In the paddle drive of a pool boat, a cable's fork pushes and pulls a small lever through this removable pin. The fork is 15.9 mm high, with 5 mm holes and an 8.2 mm gap. In the gap sits the lever's plastic bush, 5.04 mm bore and 8 mm long. The joint swings about 30° each way, twice a second, under chlorinated water. A blocked paddle can load it with 250 N. The pin is dropped in from above through a notch 7.94 mm wide, and there is 8 mm of room above the fork and below it. It must come out for repairs with hand tools. Two a year.

Water and a running bush call for stainless steel, so the pin is turned from 316 bar. At 4.96 mm diameter it has 0.08 mm of play in the bush and slides into the fork.

The load enters through the bush and leaves through fork arms about 3.8 mm thick. That bends the pin with 125 N × 4.0 mm = 500 N mm, or 42 MPa on a section modulus of 12 mm³. The steel yields near 200 MPa.

A head 7.5 mm across and 1.5 mm high passes the notch and keeps the pin from falling through. Below the fork, a groove 16.1 mm under the head takes an E-clip, which leaves about 0.2 mm of end play. The groove lies outside the fork, where nothing bends it. A 0.4 mm chamfer helps the pin find the holes.

CAD program (CadQuery, mm):

```python
"""Fork pin."""

import cadquery as cq

FORK_PIN_D = 4.96
FORK_PIN_HEAD_D = 7.5
FORK_PIN_HEAD = 1.5
FORK_PIN_GRIP = 16.1
FORK_PIN_LONG = 18.5
FORK_PIN_LEAD = 0.4
CLIP_GROOVE_D = 4
CLIP_GROOVE_W = 0.75

pin = (
    cq.Workplane("XY")
    .circle(FORK_PIN_D / 2)
    .extrude(-FORK_PIN_LONG)
    .faces("<Z")
    .edges()
    .chamfer(FORK_PIN_LEAD)
)
head = cq.Workplane("XY").circle(FORK_PIN_HEAD_D / 2).extrude(FORK_PIN_HEAD)
clip_groove = (
    cq.Workplane("XY", origin=(0, 0, -FORK_PIN_GRIP))
    .circle(FORK_PIN_D)
    .circle(CLIP_GROOVE_D / 2)
    .extrude(-CLIP_GROOVE_W)
)

result = pin.union(head).cut(clip_groove)
```
